- The fixed counter-face of a spring-closed motor brake: the friction disc is squeezed against it.
- Support: the ends of three spacers, 10 mm across with 6.6 mm bores, at 66 mm radius from the motor's axis, 120° apart. M6 screws run through them and clamp the stack.
- Disc: lining from 44 to 59 mm radius, pressed on with 1,200 N. Up to 22.5 N m of friction acts on this face.
- A toothed hub, 70 mm across, turns through its middle.
- Room: 6.8 mm from the spacers' ends to the cast winding in front, screw heads included, and 151 mm across.
- Must stay flat; the brake's gap is only 0.2 mm.
- 6,000 a year, dry, up to 120 °C.

With 6.8 mm for plate and screw heads together, the heads have to go inside the plate. That suggests a flat ring, 5.6 mm thick, with three countersunk holes, and 1.2 mm stays free to the winding.

It is laser-cut from mild steel plate and ground on both faces for flatness; holes and countersinks are drilled in a jig. The countersinks are 13.4 mm wide and 3.4 mm deep, so 2.2 mm of straight hole is left under each head.

The outside is 148 mm, which leaves 1.5 mm all round in the 151 mm space and 1.3 mm of rim beside each countersink. The bore is 80 mm. It clears the turning hub by 5 mm and still supports the lining from its inner edge at 44 mm radius.

Friction on the spacers' ends carries the torque. At 7 N m a screw clamps with about 5.8 kN, and three hold 3 × 5,800 × 0.15 × 0.066 = 172 N m.

The model, in OpenSCAD:

```openscad
// Brake plate.

$fn = 192;

BRAKE_D = 148;
PLATE_T = 5.6;
PLATE_BORE = 80;
BRAKE_SCREW_R = 66;
BRAKE_SCREW_ANGLE = 30;
SUNK_HEAD = 13.44;
CLEAR = 6.6;  // M6

eps = 0.01;

module ring(outer, inner) {
    difference() {
        circle(d = outer);
        circle(d = inner);
    }
}

module circle_of(radius, count, start = 0) {
    for (k = [0 : count - 1])
        rotate([0, 0, start + k * 360 / count])
            translate([radius, 0, 0])
                children();
}

// Through hole with a 90 degree countersink in the top face
module sunk_hole() {
    sink = (SUNK_HEAD - CLEAR) / 2;

    translate([0, 0, -eps])
        cylinder(d = CLEAR, h = PLATE_T + 2 * eps);
    translate([0, 0, PLATE_T - sink])
        cylinder(r1 = CLEAR / 2, r2 = SUNK_HEAD / 2 + eps, h = sink + eps);
}

difference() {
    linear_extrude(PLATE_T)
        ring(BRAKE_D, PLATE_BORE);
    circle_of(BRAKE_SCREW_R, 3, BRAKE_SCREW_ANGLE)
        sunk_hole();
}
```
